A servo's third reduction stage needs 3,000 wheels a year, each driven at 8.7 mm centres by a nine-tooth pinion of module 0.3 and shift +0.5, and giving 5.4:1. Counted from the front face of the large output wheel just behind it, the driving teeth span −0.3 to 3.6 mm and a fixed bush ends at 3.65 mm; the wheel is carried by a ten-tooth pinion of module 0.5, shift +0.5, whose teeth are reduced to Ø5.6 from a shoulder at 0.2 mm up to 3.6 mm. The output shaft, Ø6.6, stands 11 mm away. It passes 1.7 N·m at stall and a quarter of that continuously, at 187 rpm in grease.

The ratio asks for 49 teeth. With a shift of −0.5, to match the pinion, the wheel is 15.0 mm over its tips and passes the output shaft with 0.2 mm to spare. At stall the teeth carry 1.7 / 0.00735 = 231 N, so the face takes the full 3.4 mm that the carrying pinion offers.

A smooth press fit would have to hold the torque by friction. Here the bore is broached to the pinion's own tooth form, 5.58 mm over the spaces and 4.7 mm over the lands. The flanks drive with 1,700 / (2.57 × 10 × 0.44 × 3.4) = 44 MPa, and 0.02 mm of press on the tips centres the wheel. A 0.15 mm chamfer at the rear face breaks the edges of the lands, out to Ø5.0; what leads the tips into their press is the 0.15 mm chamfer on the end of the pinion's reduced teeth.

The wheel is 16MnCr5: turned, broached, hobbed, case-hardened and ground. It stays a plain disc, with 4 mm of metal between opening and tooth roots.

CAD program (FreeCAD, mm):

```python
"""Third wheel; z = 0 is its rear face, 0.2 mm in front of the output wheel's front face."""

import math

import FreeCAD as App
import Part
from FreeCAD import Vector


class Gear:
    def __init__(self, module, teeth, shift, backlash=0.0, topping=0.0, pressure_angle=20):
        self.module = module
        self.teeth = teeth
        self.shift = shift
        self.backlash = backlash
        self.topping = topping  # the tips are cut back by this share of the module, to keep their land; negative, they stand higher for more overlap
        self.pressure_angle = pressure_angle

    @property
    def pitch_d(self):
        return self.module * self.teeth

    @property
    def tip_d(self):
        return self.module * (self.teeth + 2 + 2 * self.shift - 2 * self.topping)

    @property
    def root_d(self):
        return self.module * (self.teeth - 2.5 + 2 * self.shift)


THIRD_WHEEL = Gear(0.3, 49, -0.5, 0.015)
THIRD_PINION = Gear(0.5, 10, 0.5, topping=0.05)
THIRD_FACE = 3.4
THIRD_BORE, THIRD_STUB_D = 4.7, 5.6
STUB_PRESS, STUB_LEAD_IN = 0.02, 0.15


def polar(radius, angle):
    return Vector(radius * math.cos(angle), radius * math.sin(angle), 0)


def half_tooth(gear, radius):
    """Half the angle that an involute tooth fills at this radius."""
    alpha = math.radians(gear.pressure_angle)
    roll = math.acos(min(1, gear.pitch_d / 2 * math.cos(alpha) / radius))
    at_pitch = (math.pi / 2 + 2 * gear.shift * math.tan(alpha)) / gear.teeth - gear.backlash / gear.pitch_d
    return at_pitch + (math.tan(alpha) - alpha) - (math.tan(roll) - roll)


def tooth_gaps(gear):
    """Faces of the gaps between the teeth; a tooth stands on +X."""
    root, tip = gear.root_d / 2, gear.tip_d / 2 + 0.02
    start = gear.pitch_d / 2 * math.cos(math.radians(gear.pressure_angle))
    flank = [polar(r, math.pi / gear.teeth - half_tooth(gear, r)) for r in (start, (2 * start + tip) / 3, tip)]
    opposite = [Vector(p.x, -p.y, 0) for p in flank]
    peak = Vector(tip + gear.module, 0, 0)
    gap = Part.Face(Part.Wire([
        Part.Arc(flank[0], Vector(root, 0, 0), opposite[0]).toShape(),  # round root
        Part.Arc(*opposite).toShape(),
        Part.LineSegment(opposite[2], peak).toShape(),
        Part.LineSegment(peak, flank[2]).toShape(),
        Part.Arc(*flank[::-1]).toShape(),
    ]))
    return Part.Compound([
        gap.rotated(Vector(0, 0, 0), Vector(0, 0, 1), (180 + 360 * k) / gear.teeth) for k in range(gear.teeth)
    ])


def toothed_hole(pinion, bore, stub_d):
    """Corners of the broach that opens a wheel's bore to take the pinion's stub: tight on the lands, line to line on the flanks."""
    inner, outer = bore / 2 - 0.02, (stub_d - STUB_PRESS) / 2
    flank = [(r, half_tooth(pinion, r)) for r in (inner, (inner + outer) / 2, outer)]
    tooth = [(r, -angle) for r, angle in flank] + [(outer, 0)] + flank[::-1]
    return [polar(r, 2 * math.pi * k / pinion.teeth + angle) for k in range(pinion.teeth) for r, angle in tooth]


def rims(part, diameter, z):
    """The circular edges of this diameter at height z."""
    return [
        e for e in part.Edges
        if isinstance(e.Curve, Part.Circle)
        and abs(2 * e.Curve.Radius - diameter) < 1e-4
        and abs(e.Curve.Center.z - z) < 1e-4
    ]


gear = THIRD_WHEEL
face = THIRD_FACE
pinion = THIRD_PINION
bore = THIRD_BORE
stub_d = THIRD_STUB_D
mouth = 0

wheel = Part.makeCylinder(gear.tip_d / 2, face)
wheel = wheel.cut(Part.makeCylinder(bore / 2, face + 2, Vector(0, 0, -1)))
wheel = wheel.makeChamfer(STUB_LEAD_IN, rims(wheel, bore, mouth))
# the seams of the round faces go into a gap, so that no tip is split
wheel = wheel.rotated(Vector(0, 0, 0), Vector(0, 0, 1), 180 / gear.teeth)

corners = toothed_hole(pinion, bore, stub_d)
broach = Part.Face(Part.makePolygon(corners + corners[:1])).extrude(Vector(0, 0, face))
wheel = wheel.cut(broach)
wheel = wheel.cut(tooth_gaps(gear).extrude(Vector(0, 0, face)))

result = wheel
Part.show(result)
```
